Friction hinges of 4.5 N m hold a mower's lid open, but hood and lid are only 1.2 mm steel sheet and must be backed up from inside under all four hinge leaves, 1200 places a year. From the hinge's line and its middle, a leaf is 55 mm wide and reaches 30 mm, with two M5 screws 19 mm from the line and 15 mm either side of the middle. The sheet is flat from 2 mm off the line to well past 80 mm, a stiffening fold runs 42 mm outboard of the middle, and nobody can hold a nut inside once the hood is on.

On the leaf's 55 mm width the bare skin would see 4500 N mm / 13.2 mm³ = 341 MPa, above what DC01 yields at, so the hinge would crease it. A 2 mm plate of the same steel, 76 mm wide, sees 107 MPa across its two holes even without the skin's help.

The plate ends 4 mm short of the stiffening fold and so hands the torque on to it. It runs from 6 to 66 mm off the hinge's line, well beyond the leaf's 30 mm, which keeps the step in stiffness away from the leaf's edge.

Its two holes are 6.4 mm, for M5 clinch nuts, because nuts must stay put by themselves. The plate is flat, so it can be spot welded to the skin, and it is symmetrical, so one laser-cut piece fits left and right, hood and lid. The corners are rounded to 4 mm.

The part in CadQuery (millimetres):

```python
"""Hinge doubler. Spot welded under the skin; it spreads a hinge's friction torque to the shoulder's fold."""

import cadquery as cq

SIDES = (-1, 1)  # either side of the hinge's middle
SHEET = 2  # the plate's thickness
CLINCH_HOLE = {4: 5.4, 5: 6.4}
HINGE_HOLE = (19, 15)
DOUBLER_W, DOUBLER_Y = 76, (6, 66)  # under each leaf, from the hinge's line

doubler = (
    cq.Workplane("XY")
    .center(0, sum(DOUBLER_Y) / 2)
    .rect(DOUBLER_W, DOUBLER_Y[1] - DOUBLER_Y[0])
    .extrude(SHEET)
    .edges("|Z")
    .fillet(4)
)
doubler = doubler.cut(
    cq.Workplane("XY")
    .pushPoints([(s * HINGE_HOLE[1], HINGE_HOLE[0]) for s in SIDES])
    .circle(CLINCH_HOLE[5] / 2)
    .extrude(SHEET)
)

result = doubler
```
